A satellite receiver has to sit on top of a round tube that arches over a robot mower. Design the seat between them.

Take the tube's centre line, at the middle of the machine, as the datum. The tube is 32 mm in diameter and straight for 236 mm to each side. Two M6 cross holes run through it horizontally, 110 mm either side of the middle. On top of it lies a flat bar 30 mm wide; the bar's upper face is 21 mm above the datum. A cable leaves the tube 175 mm to the right, and its 14 mm hole must stay free.

The receiver weighs 1 kg. Its flat base is 90 mm across, with two M6 threads 60 mm apart along the tube, 12 mm deep. It must stay level over bumps and come off with ordinary tools. Weather: everything. Yearly need: 200.

An upside-down channel fits over tube and bar and offers a flat top, so this needs no bending or welding. I saw 260 mm from an extruded 40 × 70 × 3.5 mm channel of 6063-T6 and drill it.

Inside it is 33 mm wide, which passes the 32 mm tube and the 30 mm bar. Two M6 bolts go through both legs and the tube. Since they cross the tube, the seat cannot turn on it.

The holes put the top face 32 mm above the tube's centre. Below the 3.5 mm web, 7.5 mm remain above the bar. The receiver's screws go in from below, and their 6 mm heads fit there with 1.5 mm to spare.

The length leaves 20 mm beyond each bolt and ends 38 mm short of the cable's hole.

The part in build123d (millimetres):

```python
"""Receiver saddle. The origin is the middle of its top face, 32 above the tube's centre line; X points forward, Y left along the tube, Z up."""

from build123d import *

def grid(xs, ys):
    return [(x, y) for x in xs for y in ys]


def twin(*values):
    """Each value on the right (-) and on the left (+)."""
    return [s * v for v in values for s in SIDES]


SIDES = (-1, 1)
CLEAR = {3: 3.4, 4: 4.5, 5: 5.5, 6: 6.6, 8: 9, 10: 11, 12: 12.5, 20: 21}
ARCH_TOP = 838
SADDLE_TOP, SADDLE_BOLT_Y, RECEIVER_SCREWS = 870, twin(110), grid([0], twin(30))


def outline(points, r=0, plane=Plane.XY):
    with BuildSketch(plane) as shape:
        with BuildLine():
            Polyline(*points, close=True)
        make_face()
        if r:
            fillet(shape.vertices(), r)
    return shape.sketch


def plate(points, t, r=0, plane=Plane.XY, mode=Mode.ADD):
    """A polygon with corner radius r, t thick about its plane."""
    extrude(outline(points, r, plane), t / 2, both=True, mode=mode)


def holes(points, d, plane=Plane.XY, reach=1500):
    """Holes square to the plane, which reach to both sides of it."""
    with Locations(*[plane.location * Pos(x, y) for x, y in points]):
        Cylinder(d / 2, 2 * reach, mode=Mode.SUBTRACT)


with BuildPart() as saddle:  # from channel 40 x 70 x 3.5
    plate([(-20, -70), (-16.5, -70), (-16.5, -3.5), (16.5, -3.5), (16.5, -70), (20, -70), (20, 0), (-20, 0)], 260, 0, Plane.XZ)
    holes(grid(SADDLE_BOLT_Y, [ARCH_TOP - SADDLE_TOP]), CLEAR[6], Plane.YZ)
    holes(RECEIVER_SCREWS, CLEAR[6])

result = saddle.part
```
